This is the ground plate of a table-top robot arm. Datum: the arm's turning axis at the table, x across, y back.

1. Table: M6 bolts from below at (±45, -35) and (±40, 110).
2. Parts on top stand 10 mm above the table.
3. Drive pedestal: 73 mm ring with a 61 mm spigot 2 mm long, tapped for six M3 on a 66.5 circle, the first on x. A 56 mm motor inside it reaches down to 2 mm above the table.
4. Cast column, 115 mm across, with feet to x = ±61, y = -39.5 to 33. It is tapped M3 at (±50.5, -28.5) and (±55, 26), with 4 mm dowels at (±55.5, -20).
5. A cable band lies at radius 37 to 52.5, 7 mm above the table.
6. A socket holder 25 mm wide stands 4 mm above the table, with M2 at (0, 67.5) and (0, 73.5).
7. Connector bracket: M3 at (±36, 82) and (±36, 94). Its cover ends at y = 133.5; a cable guard starts at 134.
8. Overturning load 36 N m. 200 a year.
9. The cable band's tie: M3 on top at (-36.5, 66). Earth: M3 for a lug on top at (-33.5, 119), and M3 in the tail's edge at x = 49, y = 114, 5.5 mm above the table, whose screw enters 4.5 mm.

The plate ties table, drive and column together, so I mill it from 10 mm 6061-T6. Top, outline and the pedestal's seat come from one set-up.

The table bolts screw into threads through the full 10 mm. At the closest spacing, 80 mm, a pair sees 36/0.08 = 450 N.

The pedestal centres in a 61 mm seat 2.5 mm deep, and a 57 mm bore below it clears the motor. Its screws are countersunk, and the column's screw heads lie in 3.5 mm counterbores, so the underside sits flat on the table.

The cable band gets a ring 3 mm deep. A trench 27 mm wide and 6 mm deep takes the socket holder and leaves a 4 mm floor, tapped right through for its M2 screws.

The outline is a 115 mm disc under the column, 124 mm wide at the feet, with a 98 mm tail that carries the cover and stops at y = 133.5.

The earth screw's hole in the tail's edge has 5 mm of thread and is drilled 5.8 mm deep. With 7 mm of thread its drill would end against the thread of the table bolt at (40, 110), and no wall would be left; 5 mm leaves 1.2 mm of wall and still takes the screw's 4.5 mm.

The model, in FreeCAD:

```python
"""Base plate."""

import math
import FreeCAD as App
import Part
from FreeCAD import Vector

PITCH = {1.6: 0.35, 2: 0.4, 2.5: 0.45, 3: 0.5, 4: 0.7, 5: 0.8, 6: 1}
CLEAR = {1.6: 1.8, 2: 2.4, 2.5: 2.9, 3: 3.4, 4: 4.5, 5: 5.5, 6: 6.6}
SUNK_HEAD = 2.24  # a countersunk head's diameter, in thread diameters
PIN_FIT = 0.02
LEAD_IN = 0.4
DRILL_POINT, REAM_STOCK, REAM_STOP = 0.18, 0.2, 0.6  # a 140 degree point, in diameters; what a reamer takes, and how far the drill goes past it
UP = Vector(0, 0, 1)
DOWN = Vector(0, 0, -1)
RIGHT = Vector(1, 0, 0)


def facing(way, x=0, y=0, z=0):
    """A place whose z points that way."""
    return App.Placement(Vector(x, y, z), App.Rotation(UP, way))


def bolt_circle(way, pcd, count):
    angles = [math.tau * k / count for k in range(count)]
    return [facing(way, pcd / 2 * math.cos(a), pcd / 2 * math.sin(a)) for a in angles]


def outline(arcs):
    """The wire through arcs (x, y, r, first angle, last angle), with lines between them."""
    curves = [[Vector(x + r * math.cos(math.radians(a)), y + r * math.sin(math.radians(a)), 0) for a in (first, (first + last) / 2, last)]
              for x, y, r, first, last in arcs]
    edges = []
    for arc, following in zip(curves, curves[1:] + curves[:1]):
        edges.append(Part.Arc(*arc).toShape())
        if arc[2].distanceToPoint(following[0]) > 1e-6:
            edges.append(Part.LineSegment(arc[2], following[0]).toShape())
    return Part.Wire(edges)


def rounded(x0, x1, y0, y1, r):
    return [(x0 + r, y0 + r, r, 180, 270), (x1 - r, y0 + r, r, 270, 360), (x1 - r, y1 - r, r, 0, 90), (x0 + r, y1 - r, r, 90, 180)]


def prism(arcs, z0, z1):
    return Part.Face(outline(arcs)).extrude(Vector(0, 0, z1 - z0)).translated(Vector(0, 0, z0))


def turned(profile, place=App.Placement()):
    """A lathe profile of corners (d, z), turned about the z of a place."""
    points = [Vector(d / 2, 0, z) for d, z in profile]
    section = Part.Face(Part.makePolygon(points + points[:1]))
    return section.revolve(Vector(0, 0, 0), UP, 360).transformed(place.toMatrix())


def tube(outer, inner, z0, z1):
    return [(inner, z0), (outer, z0), (outer, z1), (inner, z1)]


def seat(d, depth, place):
    """What a bored seat with its lead-in takes away, below a place."""
    return turned([(0, -depth), (d, -depth), (d, -LEAD_IN), (d + 2 * LEAD_IN, 0), (0, 0)], place)


def tapped(places, m, thread, through=False):
    side = [(0, 0.6), (m, 0.6)]
    if through:
        side += [(m, -thread - 0.3), (0, -thread - 0.3)]
    else:
        d, depth = round(m - PITCH[m], 2), thread + 1.6 * PITCH[m]
        side += [(m, -thread), (d, -thread), (d, -depth), (0, -depth - DRILL_POINT * d)]
    return [turned(side, p) for p in places]


def passing(places, m, depth):
    return [turned([(0, 0.6), (CLEAR[m], 0.6), (CLEAR[m], -depth - 0.3), (0, -depth - 0.3)], p) for p in places]


def sunk(places, m, depth):
    d, sink = CLEAR[m], round(SUNK_HEAD * m, 1)
    side = [(0, 0.6), (sink, 0.6), (sink, 0), (d, (d - sink) / 2), (d, -depth - 0.3), (0, -depth - 0.3)]
    return [turned(side, p) for p in places]


def bored(places, d, depth):
    return [turned([(0, 0.6), (d, 0.6), (d, -depth), (0, -depth)], p) for p in places]


def reamed(places, d, depth):
    drilled, end = round(d - REAM_STOCK, 1), depth + REAM_STOP
    side = [(0, 0.6), (d, 0.6), (d, -depth), (drilled, -depth), (drilled, -end), (0, -end - DRILL_POINT * drilled)]
    return [turned(side, p) for p in places]


HOLDER_SCREWS = (-6.5, -12.5)
MOTOR_HOUSING = 56
PLATE_THICK, PLATE_HALF, PLATE_FRONT, PLATE_STEP, PLATE_R, TAIL_HALF, TAIL_END = 10, 62, -40, 34, 57.5, 49, 133.5
PLATE_CORNER, PLATE_FILLET, BASE_COUNTERBORE = 4, 6, 3.5
TRENCH_HALF = 13.5
TRENCH_END = 100
TRENCH_DEPTH = 6
GALLERY = (37, 52.5)
GALLERY_DEPTH = 3
CORNER_RECESS_D, CORNER_RECESS = 8, 2.5
PEDESTAL_PCD = 66.5
PEDESTAL_SPIGOT = 61
PEDESTAL_RECESS = 2
PEDESTAL_BORE = MOTOR_HOUSING + 1
TRENCH = rounded(-TRENCH_HALF, TRENCH_HALF, 12, TRENCH_END, 6)
PEDESTAL_SCREWS = bolt_circle(DOWN, PEDESTAL_PCD, 6)
BASE_SCREWS = [facing(DOWN, s * x, y) for s in (1, -1) for x, y in ((50.5, -28.5), (55, 26))]
BASE_PINS = [facing(UP, s * 55.5, -20, PLATE_THICK) for s in (1, -1)]
BASE_PIN_D = 4
CORNER_RECESSES = [Vector(s * x, y, PLATE_THICK - CORNER_RECESS) for s in (1, -1) for x, y in ((59, -37.5), (60, 32.5))]
TABLE_BOLTS = [facing(DOWN, s * x, y) for s in (1, -1) for x, y in ((45, -35), (40, 110))]  # M6, from under the table
BASE_TIE, BASE_LUG = facing(UP, -36.5, 66, PLATE_THICK), facing(UP, -33.5, 119, PLATE_THICK)
BASE_HOLDER = [facing(DOWN, 0, 80 + x) for x in HOLDER_SCREWS]  # it lies open from above once the tail cover is off
TAB_SCREWS = [facing(UP, s * 36, y, PLATE_THICK) for s in (1, -1) for y in (82, 94)]  # of the connector bracket
EARTH_SCREW = facing(RIGHT, TAIL_HALF, 114, 5.5)  # its hole is short, to leave a wall beside a table bolt's thread


def plate_outline():
    r, f = PLATE_CORNER, PLATE_FILLET
    # the fillets between the round front and the straight front edge
    y = PLATE_FRONT - f
    x = math.sqrt((PLATE_R + f) ** 2 - y ** 2)
    a = math.degrees(math.atan2(y, x))
    return [
        (0, 0, PLATE_R, -180 - a, a),
        (x, y, f, 180 + a, 90),
        (PLATE_HALF - r, PLATE_FRONT + r, r, -90, 0),
        (PLATE_HALF - r, PLATE_STEP - r, r, 0, 90),
        (TAIL_HALF + f, PLATE_STEP + f, f, 270, 180),
        (TAIL_HALF - r, TAIL_END - r, r, 0, 90),
        (-TAIL_HALF + r, TAIL_END - r, r, 90, 180),
        (-TAIL_HALF - f, PLATE_STEP + f, f, 0, -90),
        (-PLATE_HALF + r, PLATE_STEP - r, r, 90, 180),
        (-PLATE_HALF + r, PLATE_FRONT + r, r, 180, 270),
        (-x, y, f, 90, -a),
    ]


def base_plate_seats():
    depth = PEDESTAL_RECESS + 0.5
    return [seat(PEDESTAL_SPIGOT, depth, facing(UP, 0, 0, PLATE_THICK)),
            Part.makeCylinder(PEDESTAL_BORE / 2, PLATE_THICK - depth + 0.3, Vector(0, 0, -0.3)),
            *(Part.makeCylinder(CORNER_RECESS_D / 2, CORNER_RECESS, p) for p in CORNER_RECESSES)]


def base_plate_holes():
    return (sunk(PEDESTAL_SCREWS, 3, PLATE_THICK) + bored(BASE_SCREWS, 6, BASE_COUNTERBORE) + passing(BASE_SCREWS, 3, PLATE_THICK)
            + tapped(TABLE_BOLTS, 6, PLATE_THICK, True) + reamed(BASE_PINS, BASE_PIN_D - PIN_FIT, 6) + tapped([EARTH_SCREW], 3, 5) + tapped([BASE_TIE, BASE_LUG, *TAB_SCREWS], 3, 6.5)
            + tapped(BASE_HOLDER, 2, PLATE_THICK - TRENCH_DEPTH, True))


plate = prism(plate_outline(), 0, PLATE_THICK)
plate = plate.cut(base_plate_seats())
plate = plate.cut([prism(TRENCH, PLATE_THICK - TRENCH_DEPTH, PLATE_THICK),
                   turned(tube(2 * GALLERY[1], 2 * GALLERY[0], PLATE_THICK - GALLERY_DEPTH, PLATE_THICK))])
plate = plate.cut(base_plate_holes())

result = plate.removeSplitter()
Part.show(result)
```
